This conductor carries 4.2 A from an oven heater to a porcelain terminal. The heater ends in a flat nickel tab, 6 mm high, to which the conductor is spot welded. Taking the middle of the tab's outer face as datum, the terminal's vertical bore is 3.5 mm wide, its axis lies 12.5 mm further outward, and its upper mouth is 80 mm lower; fore and aft the two are in line within 1 mm. Earthed steel runs close by, so glass sleeving with a 2.2 mm bore has to slide over the conductor after it is shaped. The tab may reach 350 °C, in air and glass wool. We build 300 ovens a year with one each.

Copper would scale at 350 °C, and the tab is nickel, so I use annealed nickel 200 wire, which spot welds to it directly. At 2 mm diameter the section is 3.14 mm². About 95 mm of it has 3 mΩ cold, and even hot it loses less than 0.2 W at 4.2 A.

A round wire makes a poor spot weld, so the upper end is hammered flat: 9 mm long, 3.9 mm wide and 0.8 mm thick, the same section as the wire. It starts 4 mm above the tab's middle and covers the tab's full height.

From there the wire drops, jogs 12 mm outward at 45° through two bends of 5 mm radius, and runs straight down, ending 7 mm inside the terminal. The lower end stays round. It fits the bore, and the 2.2 mm sleeving can be threaded on from that side.

The model, in CadQuery:

```python
"""Long tail. Origin: the middle of the flat's upper end, 4 mm above the tab's middle and 0.4 mm outside its face; y points up and -x outward."""

import math

import cadquery as cq

HEIGHT = 561
SHEET = 1.2  # cabinet sheet; every fold has an inside radius of one thickness
SHELL_PLAY = 0.4
DECK_Z = 104  # top of the control bay's roof
HEATER_GROMMET = (-135, 82)
FRAME_H = HEIGHT - SHEET - SHELL_PLAY - DECK_Z
AXIS_Z = DECK_Z + FRAME_H / 2
CHAMBER = 248
WALL = 5
HALF = CHAMBER / 2 + WALL
CARD_T = 0.5
RIBBON_T = 0.15
LAYERS = (0.4, 0.4, CARD_T + 2 * RIBBON_T, 0.4, 0.5)  # liner, mica, wound card, mica, sheath
CARD_MID = HALF + sum(LAYERS[:2]) + LAYERS[2] / 2
TAB_U = 100
PORCELAIN_Z = 40
POLE_PITCH = 16
POLE_X = [HEATER_GROMMET[0] + s * POLE_PITCH / 2 for s in (-1, 1)]
NICKEL_D, NICKEL_BEND, NICKEL_LAP = 2, 5, 4  # tails and links: wire, bend radius, end past a tab's middle
SPADE_L, SPADE_T, SPADE_W, SPADE_BLEND = 9, 0.4 * NICKEL_D, 1.96 * NICKEL_D, 1.2 * NICKEL_D  # their ends, hammered flat for spot welds
TAIL_OUT = CARD_MID + (CARD_T + SPADE_T) / 2
TAIL_END, TAIL_JOG = DECK_Z + PORCELAIN_Z + 1 - AXIS_Z, -112
LONG_TAIL_WAY = [(-TAIL_OUT, NICKEL_LAP - TAB_U), (-TAIL_OUT, TAIL_JOG), (POLE_X[0], TAIL_JOG + POLE_X[0] + TAIL_OUT), (POLE_X[0], TAIL_END)]

# Origin: the line's first end
way = [(x - LONG_TAIL_WAY[0][0], y - LONG_TAIL_WAY[0][1]) for x, y in LONG_TAIL_WAY]
(_, jog), (pole, turn), (_, last) = way[1:]

# Both corners bend by 45 degrees
setback = NICKEL_BEND * math.tan(math.radians(22.5))
diagonal = setback * math.sqrt(0.5)
path = (
    cq.Workplane("XY")
    .moveTo(0, -SPADE_L - SPADE_BLEND)
    .lineTo(0, jog + setback)
    .tangentArcPoint((-diagonal, jog - diagonal), relative=False)
    .lineTo(pole + diagonal, turn + diagonal)
    .tangentArcPoint((pole, turn - setback), relative=False)
    .lineTo(pole, last)
)

end = cq.Plane(origin=(0, 0, 0), xDir=(0, 0, 1), normal=(0, -1, 0))
rod = cq.Workplane(end).workplane(offset=SPADE_L + SPADE_BLEND).circle(NICKEL_D / 2).sweep(path)
spade = cq.Workplane(end).rect(SPADE_W, SPADE_T).extrude(SPADE_L)
blend = (
    cq.Workplane(end)
    .workplane(offset=SPADE_L)
    .rect(SPADE_W, SPADE_T)
    .workplane(offset=SPADE_BLEND)
    .circle(NICKEL_D / 2)
    .loft()
)

result = rod.union(blend).union(spade)
```
